Rain must not enter a type N plug once it is screwed to its jack. This seal lies between the plug's shoulder and the jack's rim. The shoulder is the datum.

- The jack's rim stops 1.11 to 1.26 mm in front of the shoulder, 1.2 mm as a rule. Metal contacts elsewhere set that gap, so the seal must not hold them apart.
- The rim is a ring from about 8.6 to 13.3 mm in diameter.
- The seal sits round an 8 mm metal tube and must stay on it while the plug is open.
- A coupling nut with a 16.2 mm bore turns round it and must not drag.
- Outdoors, -30 to +55 °C; connected and parted many times.
- 20,000 a year.

A flat ring is enough, since both faces that it seals are flat. Silicone stays soft through the cold end of the range. Cut from sheet with a steel-rule die, the ring needs no mould.

Thickness is 1.5 mm. In the usual 1.2 mm gap it is squeezed by 20%, and over the gap's limits by 16 to 26%. That seals, yet leaves the rubber soft enough for the metal contacts to close.

The hole is 7.8 mm, so the ring is stretched by 2.6% on the 8 mm tube and stays there when the plug is open. The outside is 15 mm. It covers the whole rim with 0.8 mm to spare and stands 0.6 mm clear of the turning nut while the plug is open. Rubber keeps its volume, so the rim's squeeze spreads the ring: to about 15.8 mm in the usual gap and 16.0 mm in the smallest, if all of it goes outward. That leaves 0.2 and 0.1 mm, so the nut still turns without dragging.

The part in build123d (millimetres):

```python
"""Plug gasket."""

from build123d import *

GASKET_OD, GASKET_ID, GASKET_T = 15, 7.8, 1.5
outer = GASKET_OD
inner = GASKET_ID
t = GASKET_T
gap = 0

with BuildPart() as piece:
    with BuildSketch():
        Circle(outer / 2)
        Circle(inner / 2, mode=Mode.SUBTRACT)
        if gap:
            Rectangle(outer, gap, align=(Align.MIN, Align.CENTER), mode=Mode.SUBTRACT)
    extrude(amount=t)

result = piece.part
```
